Dust must stay out of the bearing beside the crusher's pulley, and grease must stay in. This ring turns with the shaft at 530 rpm, gives the shaft seal its running surface and closes a labyrinth outside it.

All distances run outward from the shaft's shoulder, where the diameter drops from 160 to 150 mm with a 1.5 mm corner radius. The pulley's hub ends 50 mm out and presses the ring on the shoulder with about 20 kN. The pulley's key stands 8 mm out of the shaft, from 67.5 to 317.5 mm. The fixed bearing cover holds a 180 x 210 x 15 mm seal from 0 to 15 mm. The seal's lip runs 11 mm out and measures 178.8 mm when free. Beyond it the cover has a pocket of 237 mm diameter, from 22 to 38 mm.

Spent grease leaves through the labyrinth. The cover is fitted first, and the ring is pushed in after it. Once the pulley is off, the ring must come off on site without heat or a press. We build 100 machines a year, with one ring in each.

One turned piece does three jobs along its 50 mm: a sleeve for the seal, a flange for the labyrinth and a nose for the pulley to press on.

The sleeve is 180 mm outside. Its last 4 mm taper to 177 mm, less than the lip's free 178.8 mm, so the lip rides up without being caught. The land is plunge-ground, because spiral turning marks could pump grease past the lip.

The flange is 236 mm across and 12 mm thick, which leaves 0.5 mm all round in the cover's pocket. Two grooves, 2.5 mm wide and 3 mm deep, hold grease there as a barrier to dust.

A bore of 150.2 mm slides on and off by hand, but can't pass the pulley's key, which must first be lifted out of the shaft; the pulley's clamping holds the ring. A 2 mm chamfer clears the shaft's corner radius. The ring then bears on the shoulder from 154.2 to 160 mm, about 1,430 mm², and 20 kN makes 14 MPa. C45 carries that easily and grinds well. As rolled it is too soft for the seal, though: the land runs under the lip at 5 m/s, with dust about, and that calls for some 55 HRC. So the land is induction-hardened to at least 55 HRC before it is ground. Rings sawn from hollow bar save boring out solid steel.

The part in build123d (millimetres):

```python
"""Outer labyrinth ring. A slip fit on the pulley's seat: the pulley clamps it to the journal's end, and it comes off with the cover.

The shaft's shoulder is at z = 40, and outward is toward -z: the pulley's hub presses at z = -10.
"""

from build123d import *

PULLEY_SEAT = 150
BEARING_X = 980
HOUSING_W = 160
LIP_SEAL = (180, 210, 15)  # DIN 3760
MAZE_D = 236
MAZE_W = 40
MAZE_FLANGE = 12
RING_PLAY = 0.2
JOURNAL_END = BEARING_X + HOUSING_W / 2
PULLEY_HUB_FROM = 1110


def outline(corners):
    """A face through corners (u, v) or (u, v, radius)."""
    points = [c[:2] for c in corners]
    if sum(a[0] * b[1] - b[0] * a[1] for a, b in zip(points, points[1:] + points[:1])) < 0:
        points.reverse()
    with BuildSketch() as face:
        Polygon(*points, align=None)
        for u, v, *radius in corners:
            if any(radius):
                fillet(face.vertices().sort_by_distance((u, v, 0))[0], radius[0])
    return face.sketch


def spun(profile):
    """A turned piece about z, from its half section (r, z)."""
    section = outline(profile)
    with BuildPart() as piece:
        with BuildSketch(Plane.XZ):
            add(section)
        revolve(axis=Axis.Z)
    return piece.part


def labyrinth_ring(bore):
    """The flange, with two grease grooves, stands on z = 0; the lip seal runs on the sleeve."""
    r, land = MAZE_D / 2, LIP_SEAL[0] / 2
    grooves = [p for z in (3, 7.5) for p in ((r, z), (r - 3, z), (r - 3, z + 2.5), (r, z + 2.5))]
    return spun([(r - 1, 0), (r, 1), *grooves, (r, MAZE_FLANGE), (land, MAZE_FLANGE), (land, MAZE_W - 4), (land - 1.5, MAZE_W), *bore])


bore, nose, hub = (PULLEY_SEAT + RING_PLAY) / 2, LIP_SEAL[0] / 2, JOURNAL_END + MAZE_W - PULLEY_HUB_FROM

result = labyrinth_ring([(bore + 2, MAZE_W), (bore, MAZE_W - 2), (bore, hub + 1), (bore + 1, hub), (nose, hub), (nose, 0)])
```
